Four feet a year are needed for a small walking figure that weighs 50 N and at times stands on one toe. Measure from the ankle axis, x forward and z up.

The ankle drive hangs from the shank above. Its two discs, 26 mm across, face outward at y = ±24.5, each with four M2.5 threads on a 22 mm circle and a 6 x 1 mm pilot; one disc drives, with 9.9 N·m at stall. The case between them reaches 19 mm from the axis at its lower corners. The shank's end lies 19 mm above the axis, 24 mm fore and aft, and swings ±55°.

Under the sole, at z = -33, go a heel pad (x -25 to -5, 36 wide), a toe pad (x 78 to 141, 40 wide) and between them a steel plate with M3 screws at x = 28 and 58. The floor is dry and indoors.

A flat sole with two ears does the job, printed in PETG standing on that sole, which gives the pads and the plate a true face without supports.

The price is that the layers lie across the ears. Each is 3.9 mm thick and widens downward, to about 34 mm at the lower screws, 8 mm below the axis. At stall one ear carries 9,900 N·mm there, or about 15 MPa with the screw holes taken off; printed PETG should hold some 17 across its layers, which a test must confirm.

Between the ears a hollow of 23 mm radius clears the drive's corners by 4 mm and leaves 10 mm of sole under the ankle. The ears open upward, so the foot slides on from below over both pilots. The foot is 170 mm long, from 30 behind the axis to 140 ahead, and stays low enough for the shank to swing. Two 4 mm holes, 7 deep, take melted-in M3 inserts for the plate.

CAD program (build123d, mm):

```python
"""Foot."""

import math
from bisect import bisect
from collections import namedtuple
from functools import cache
from itertools import accumulate
from build123d import *

ADD, CUT = Mode.ADD, Mode.SUBTRACT
X, Y, Z = Vector(1, 0, 0), Vector(0, 1, 0), Vector(0, 0, 1)
SIDES = (1, -1)  # left and right
Servo = namedtuple("Servo", "width length thick nose corner horn_d horn_h circle horn_thread case_thread face_hole side_rows side_pitch socket stall speed amps grams")
LEG = Servo(33.5, 58.5, 44, 13.75, 5, 26, 2.5, 22, 2.5, 2.5, (13.5, -41), (-16, -40), 20, (-29, 0), 9.9, 234, 4.9, 165)
PILOT_D = 6
PILOT_H = 1
CASE_GRIP = 4
PLAY = 0.2
FIT = 0.1
FOUR = (45, 135, 225, 315)
SOLE = 33
FOOT_ROWS = [(-30, 26, -44, -18, 3, -35), (0, 30, -44, -15, 3.4, -35), (35, 30, -44, -13, 3, -35), (70, 27, -44, -17, 2.6, -35), (100, 26, -44, -24, 2.6, -35), (140, 24, -44, -26, 2.6, -35)]
SOLE_SCREWS = (28, 58)
CLEAR = {2: 2.4, 2.2: 2.6, 2.5: 2.9, 2.9: 3.4, 3: 3.4, 4: 4.5, 5: 5.5, 6: 6.6}
COUNTERBORE = {2: 4.4, 2.5: 5.2, 2.9: 6.2, 3: 6.2}


def both(low, high):
    return [(low, high), (-high, -low)]


def about(size):
    return (-size / 2, size / 2)


def polar(radius, degrees):
    return (radius * math.cos(math.radians(degrees)), radius * math.sin(math.radians(degrees)))


def facing(origin, way):
    """A place whose Z points that way."""
    return Plane(origin, z_dir=way).location


def pegs(places, d, low, high, mode=ADD):
    """A round boss or hole along the Z of each place."""
    with Locations(*[place * Pos(0, 0, (low + high) / 2) for place in places]):
        Cylinder(d / 2, high - low, mode=mode)


def slab(axis, outline, *spans, mode=ADD, at=Location()):
    """An outline, drawn in the two other axes, extruded over each span of this one."""
    for low, high in spans:
        plane = {"x": Plane.YZ.offset(low), "y": Plane.XZ.offset(-high), "z": Plane.XY.offset(low)}[axis]
        plane = Plane(at * plane.location)
        extrude(outline.moved(plane.location), amount=high - low, dir=plane.z_dir, mode=mode)


def hull(*circles):
    """The outline of a belt round circles (u, v, radius), listed anticlockwise."""
    runs = []
    for (u0, v0, r0), (u1, v1, r1) in zip(circles, circles[1:] + circles[:1]):
        out = math.atan2(v1 - v0, u1 - u0) - math.acos((r0 - r1) / math.hypot(u1 - u0, v1 - v0))
        runs.append((Vector(u0 + r0 * math.cos(out), v0 + r0 * math.sin(out)), Vector(u1 + r1 * math.cos(out), v1 + r1 * math.sin(out))))
    edges = []
    for (start, end), (following, _) in zip(runs, runs[1:] + runs[:1]):
        edges.append(Edge.make_line(start, end))
        if (following - end).length > 1e-6:
            edges.append(Edge.make_tangent_arc(end, (end - start).normalized(), following))
    return Face(Wire(edges))


def polygon(corners, radius=0):
    """An outline through corners (u, v) or (u, v, radius of that corner)."""
    points = [Vector(c[0], c[1]) for c in corners]
    face = Face(Wire.make_polygon(points))
    for r in {c[2] if len(c) > 2 else radius for c in corners} - {0}:
        chosen = [p for p, c in zip(points, corners) if (c[2] if len(c) > 2 else radius) == r]
        face = face.fillet_2d(r, [v for v in face.vertices() if any((Vector(v) - p).length < 1e-6 for p in chosen)])
    return face


def disc(u, v, radius):
    return Face(Wire.make_circle(radius, Plane((u, v, 0))))


def loft_section(x, y0, y1, z0, z1, powers, mid):
    y, half, edges = (y0 + y1) / 2, (y1 - y0) / 2, []
    for high, power in zip((z1 - mid, z0 - mid), powers):
        turns = [k * math.pi / 400 for k in range(401)]
        rise = [abs(math.sin(t)) ** (2 / power) if 0 < k < 400 else 0 for k, t in enumerate(turns)]
        fine = [Vector(x, y + half * math.copysign(abs(math.cos(t)) ** (2 / power), math.cos(t)), mid + high * r) for t, r in zip(turns, rise)]
        run = [0, *accumulate((b - a).length for a, b in zip(fine, fine[1:]))]
        spots = [(bisect(run, s := run[-1] * k / 12) - 1, s) for k in range(1, 12)]
        points = [fine[0], *(fine[i] + (fine[i + 1] - fine[i]) * ((s - run[i]) / (run[i + 1] - run[i])) for i, s in spots), fine[-1]]
        ways = [Vector(0, 0, way * high).normalized() * (run[-1] / 12) for way in SIDES]
        edges.append(Edge.make_spline(points, ways, parameters=list(range(13)), scale=False))
    return Wire(edges)


def closing_rows(row, depth, how):
    """Rows that close an end over depth: a "dome", a "barrel" about the width, or "flat" with a round edge."""
    x, y0, y1, z0, z1, above, below, mid = row
    y, out = (y0 + y1) / 2, []
    for f in (0.12, 0.2, 0.3, 0.4, 0.5, 0.6, 0.7, 0.8, 0.87, 0.93, 0.97, 0.99, 1):
        fy, fz = {"dome": (f, f), "barrel": (1, f), "flat": (1, 1)}[how]
        edge = abs(depth) * (1 - f) * (how == "flat")
        out.append((x + depth * (1 - math.sqrt(1 - f * f)), y + (y0 - y) * fy + edge, y + (y1 - y) * fy - edge, mid + (z0 - mid) * fz + edge, mid + (z1 - mid) * fz - edge, above, below, mid))
    return out


def even_rows(rows):
    """Rows at even steps, on curves that pass through the given ones and never overshoot them."""
    steps = [math.hypot(b[0] - a[0], max(abs(v - u) for u, v in zip(a[1:5], b[1:5]))) for a, b in zip(rows, rows[1:])]
    rates = [[(v - u) / h for u, v in zip(a, b)] for a, b, h in zip(rows, rows[1:], steps)]
    slopes = [rates[0], *([2 * p * q / (p + q) if p * q > 0 else 0 for p, q in zip(a, b)] for a, b in zip(rates, rates[1:])), rates[-1]]
    out, count = [], min(max(round(sum(steps) / 8), 10), 40)
    for i in range(count):
        s, k = i * sum(steps) / (count - 1), 0
        while k < len(steps) - 1 and s > steps[k]:
            s, k = s - steps[k], k + 1
        t, h = s / steps[k], steps[k]
        out.append([(1 + 2 * t) * (1 - t) ** 2 * a + t * (1 - t) ** 2 * h * p + t * t * (3 - 2 * t) * b + t * t * (t - 1) * h * q for a, b, p, q in zip(rows[k], rows[k + 1], slopes[k], slopes[k + 1])])
    return out


UPRIGHT = Plane((0, 0, 0), x_dir=Z, z_dir=X)  # rows that run along a link's Z


def skin(rows, wall=0, start=None, end=None, at=UPRIGHT):
    """A smooth solid through rows; with a wall, the room inside it. start and end: (depth, how) close those ends."""
    full = []
    for place, half, low, high, power, *rest in rows:
        mid, shift = rest[0] if rest else (low + high) / 2, -rest[1] if len(rest) > 1 else 0
        full.append((place, shift - half, shift + half, low, high, *(power if isinstance(power, tuple) else (power, power)), mid))
    if wall:
        near = [(full[max(k - 1, 0)], full[min(k + 1, len(full) - 1)]) for k in range(len(full))]
        full = [(r[0], *(r[i] + wall * math.hypot(1, (b[i] - a[i]) / (b[0] - a[0])) * (1 if i % 2 else -1) for i in range(1, 5)), *r[5:]) for r, (a, b) in zip(full, near)]
    for way, how in ((1, start), (-1, end)):
        first, *rest = full[::way]
        first = (first[0] + way * (wall if how else -bool(wall)), *first[1:])
        full = ((closing_rows(first, way * max(how[0] - wall, 1), how[1]) if how else [first]) + rest)[::way]
    return Solid.make_loft([loft_section(*r[:5], r[5:7], r[7]).moved(at.location) for r in even_rows(full)])


def seat(origin, axis, tail):
    """Where a servo sits in a link: the middle of its case on the output's axis."""
    return Plane(origin, x_dir=axis.cross(tail), z_dir=axis).location


def span(servo):
    """From a servo's middle to the face of its horn or idler."""
    return servo.thick / 2 + servo.horn_h


def gap(servo):
    """From a servo's middle to the ear of its fork."""
    return span(servo) + FIT


def horn_screws(at, servo, grip, ends=SIDES, turns=FOUR):
    return [at * Rot(0, 90 - 90 * end, 0) * Pos(*polar(servo.circle / 2, turn), span(servo) + grip) for end in ends for turn in turns]


def screw_holes(places, thread, grip, sunk=0):
    pegs(places, CLEAR[thread], -grip - 1, 0.5, CUT)
    if sunk:
        pegs(places, COUNTERBORE[thread], 0, sunk, CUT)


def ear_holes(at, servo, grip, screws, sunk=0):
    """In a fork's two ears: the screw holes, and the flared groove along which the pilots of horn and idler slide home."""
    half, mouth, deep = PILOT_D / 2 + PLAY / 2, servo.horn_d / 2, span(servo) + PILOT_H + PLAY
    slab("z", hull((0, 0, half), (0, -mouth, half)), (-deep, deep), mode=CUT, at=at)
    slab("z", polygon([(0, 3 - mouth), (-mouth, -mouth - 4), (mouth, -mouth - 4)]), (-deep, deep), mode=CUT, at=at)
    slab("x", polygon([(3 - mouth, -gap(servo)), (3 - mouth, gap(servo)), (-mouth - 3, deep), (-mouth - 3, -deep)]), about(servo.horn_d), mode=CUT, at=at)  # lead-in for the horn
    screw_holes(screws, servo.horn_thread, grip, sunk)


O = (0, 0, 0)
ANKLE_EARS = seat(O, Y, Z)
SOLE_INSERTS = [facing((x, 0, -SOLE), -Z) for x in SOLE_SCREWS]


@cache
def make_foot():
    inner = gap(LEG)
    with BuildPart() as foot:
        add(skin(FOOT_ROWS, 0, (14, "dome"), (22, "dome"), Plane.XY))
        slab("y", hull((0, 0, 15), (-12, 1 - SOLE, 2), (26, 1 - SOLE, 2)), *both(inner, span(LEG) + CASE_GRIP))
        split(bisect_by=Plane.XY.offset(-SOLE))
        slab("y", disc(0, 0, 23), about(2 * inner), mode=CUT)
        ear_holes(ANKLE_EARS, LEG, CASE_GRIP, horn_screws(ANKLE_EARS, LEG, CASE_GRIP))
        pegs(SOLE_INSERTS, 4, -7, 0, CUT)
    return foot.part


result = make_foot()
```
